In an analyzer's lift drive, a carriage slides down a 10 mm post and compresses a spring 15 mm in outside diameter. Something round that spring must end the travel when the carriage's flat underside is 100 mm above the flange of the spring's seat. The seat's flange is 25 mm in diameter, with a spigot 20.9 mm in diameter and 3 mm high on it. In a fault the carriage and its arm, 0.95 kg together, arrive at 0.5 m/s. The maker needs 3,000 a year.

A plain tube does the whole job: it stands on the flange, is centred by the spigot and stops the carriage with its upper end. It is sawn from drawn aluminium 6061-T6 tube, 25 mm outside and 21 mm inside, so as a rule only the 100 mm length has to be made.

The bore fits the spigot with 0.1 mm of play and leaves 3 mm round the spring, so no coil catches on the end. The outside matches the flange. The bore of drawn tube can be off by as much as that play, so each delivered length is tried on a 20.95 mm plug; sleeves from a tight one are reamed to 21 mm, 4 mm deep, at the lower end.

The wall has 144 mm² of section. If the sleeve alone took the blow, its stiffness of about 100 kN/mm would give 0.5 m/s x √(10⁸ N/m x 0.95 kg) = 4.9 kN, or 34 MPa. That is far below the alloy's yield.

The part in build123d (millimetres):

```python
"""Stop sleeve 100."""

from functools import cache
from build123d import *

CUT = Mode.SUBTRACT


def across(axis, a0, a1):
    return {"z": Plane.XY.offset(a0), "x": Plane.YZ.offset(a0), "y": Plane.XZ.offset(-a1)}[axis]


def rounds(d, a0, a1, at=((0, 0),), axis="z", mode=Mode.ADD):
    with BuildSketch(across(axis, a0, a1)) as plan:
        with Locations(*at):
            Circle(d / 2)
    extrude(plan.sketch, a1 - a0, mode=mode)


def holes(d, a0, a1, at=((0, 0),), axis="z"):
    rounds(d, a0, a1, at, axis, CUT)


@cache
def make_ring(outside, inside, high):
    """Plain tube; its lower end is z = 0."""
    with BuildPart() as part:
        rounds(outside, 0, high)
        holes(inside, 0, high)
    return part.part


SLEEVE = (25, 21)

result = make_ring(*SLEEVE, 100)
```
